Sharp solder pins must never reach the lithium pack that lies under the circuit board of a window cleaning robot, and this part keeps them apart. The datum is the centre of the board's hole pattern, on the tops of four posts: 2.9 mm screws pass at (±17, ±34.5) mm, the board's underside lies 3.5 mm above the posts, and its pins reach 1.9 mm down from there. The pack, 42 x 62 mm and centred at x 2.5, ends 1.5 mm below the datum, with a foam pad between that lets it swell. Someone presses a button at the board's middle with about 3 N. It is needed 60,000 times a year, and the board measures 47 x 94 mm.

Only 3.5 mm are free, and the pins take 1.9 mm of that. A plate 1.2 mm thick leaves 0.4 mm between it and the pins. It is moulded in ABS, which insulates and is stiff enough, and measures 47 x 78 mm, so it covers the whole pack.

Four spacers of 6 mm round the screw holes carry the board at its height. The board's own screws clamp them on the posts, so the guard needs no fastening of its own.

Three ribs, 1 mm wide, run lengthwise at x -10, 0 and 10 and touch the board's underside. They back it when the button is pressed, and stiffen the thin plate against a swelling pack. Two cross ribs join the spacers. The face toward the pack is flat, so the foam sticks well and no edge can press into the cells.

The model, in FreeCAD:

```python
"""Battery guard. Lies between the pack and the board's pins; the board's screws clamp its four spacers. x and y start at the centre of the board's holes, and the tops of the posts are at z = 48."""

import math
import FreeCAD as App
import Part
from FreeCAD import Vector

SIDES = (-1, 1)
RIB_DRAFT = 0.7
BIG_CLEAR = 3.3
BIG_BOSS = 5.8
GUARD_Z, GUARD_SIZE, GUARD_RIBS = 48, (47, 78, 1.2), (-10, 0, 10)  # the foam pad under the plate gives as the pack swells
BOARD_Z = 51.5
BOARD_CORNER = 5
BOARD_HOLES = [(i * 17, j * 34.5) for i in SIDES for j in SIDES]


def slope(angle):
    return math.tan(math.radians(angle))


def pegs(places, root, tip, d, draft=RIB_DRAFT):
    """Round bosses or cored holes, d across at the tip and wider at the root."""
    wide = d + 2 * abs(tip - root) * slope(draft)
    low, high = (wide, d) if tip > root else (d, wide)
    cones = []
    for x, y in places:
        cone = Part.makeCone(low / 2, high / 2, abs(tip - root), Vector(x, y, min(root, tip)))
        # the seam goes inside the rib that meets the boss, so the round wall stays one face
        turn = math.degrees(math.atan2(-math.copysign(1, y), -math.copysign(1, x)))
        cones.append(cone.rotated(Vector(x, y, 0), Vector(0, 0, 1), turn))
    return cones


def rib(start, end, width, root, tip, draft=RIB_DRAFT):
    """A rib from start to end, width across at the root and narrower at the tip."""
    along = end - start
    across = Vector(-along.y, along.x, 0) * (1 / along.Length)
    low = across * (width / 2)
    high = across * (width / 2 - (tip - root) * slope(draft))
    bottom = start + Vector(0, 0, root)
    crest = start + Vector(0, 0, tip)
    points = [bottom - low, bottom + low, crest + high, crest - high]
    return Part.Face(Part.makePolygon(points + points[:1])).extrude(along)


x, y = BOARD_HOLES[-1]
top = GUARD_Z + GUARD_SIZE[2]

plate = Part.makeBox(*GUARD_SIZE, Vector(-GUARD_SIZE[0] / 2, -GUARD_SIZE[1] / 2, GUARD_Z))
corners = [e for e in plate.Edges if e.BoundBox.ZLength > GUARD_SIZE[2] / 2]
plate = plate.makeFillet(BOARD_CORNER, corners)

bosses = pegs(BOARD_HOLES, top, BOARD_Z, BIG_BOSS + 0.2)
ribs = [rib(Vector(at, 2 - y, 0), Vector(at, y - 2, 0), 1, top, BOARD_Z) for at in GUARD_RIBS]  # back the board under the button
ribs += [rib(Vector(-x, s * (y - 2), 0), Vector(x, s * (y - 2), 0), 1, top, BOARD_Z) for s in SIDES]
guard = plate.multiFuse(bosses + ribs).removeSplitter()

for hole in pegs(BOARD_HOLES, BOARD_Z, GUARD_Z, BIG_CLEAR):
    guard = guard.cut(hole)

result = guard
Part.show(result)
```
